Needed: a plain bearing for 25 mm steel shafts in a home gym, 24,000 a year, without any greasing by the owner.

- Seats: 32 mm round holes. Some are bored 15 mm deep in thick tube; others are just a hole in a 2 mm tube wall. The same part must hold in both.
- Two may be fitted from opposite ends of a tube 36 mm long.
- Rings 38 mm or more across run against its outer face, with up to 580 N of end thrust from a pulley head.
- A weight bar let down to the bottom stands on the flanges of two bushes in thin-walled seats. With 1,335 N of plates on it, each takes about 750 N.
- Motion: slow part turns by hand; in the thin-walled seats the shaft stands still.
- Worst load: a pulley head overhanging its two bearings puts 1,200 N on the front one.
- Indoor temperatures.

Slow turning, no grease and 24,000 a year point to a moulded nylon bush, in PA6. It has a 38 mm flange, 3 mm thick, and a body that goes 14 mm into the seat. Two in a 36 mm tube leave 8 mm between them.

The outside is 32.08 mm for a light press. Only the first 2.5 mm under the flange is straight; below that it tapers at about 0.85 degrees. That short land is enough to grip a 2 mm tube wall, and the taper starts the bush into a bored seat and lets it leave the mould.

The bore is 25.4 mm at the flange and opens slightly toward the inner end, also for draft. The wall stays near 3 mm, which moulds evenly.

Over the 17 mm length, 1,200 / (25 x 17) = 2.8 MPa. The tapered bore concentrates that toward the flange, so wear there should be tested. The flange takes the 580 N thrust on about 630 mm², or 0.9 MPa, and the weight bar's 750 N at 1.2 MPa. A thin tube wall backs it on only about 330 mm², so at 2.3 MPa, which is still light for PA6. A dropped bar hits harder, and that should be tested.

The part in FreeCAD (millimetres):

```python
"""Pivot bush. Its flange stands on z = 0; what turns in it, or its weight, keeps it in its seat."""

from math import radians, tan
import FreeCAD as App
import Part
from FreeCAD import Vector

ROD = 25
PRESS = 0.08
LAND = 2.5
DRAFT = 0.7
BUSH_SEAT = 32
BUSH_DEPTH = 14
BUSH_FLANGE = 3


def lean(height):
    return height * tan(radians(DRAFT))


seat, bore = (BUSH_SEAT + PRESS) / 2, ROD / 2 + 0.2
points = [
    Vector(bore, 0, BUSH_FLANGE),
    Vector(19, 0, BUSH_FLANGE),
    Vector(19, 0, 0),
    Vector(seat, 0, 0),
    Vector(seat, 0, -LAND),
    Vector(seat - lean(BUSH_DEPTH), 0, -BUSH_DEPTH),
    Vector(bore + lean(BUSH_DEPTH + BUSH_FLANGE), 0, -BUSH_DEPTH),
]
profile = Part.Face(Part.makePolygon(points + points[:1]))
result = profile.revolve(Vector(0, 0, 0), Vector(0, 0, 1), 360)
Part.show(result)
```
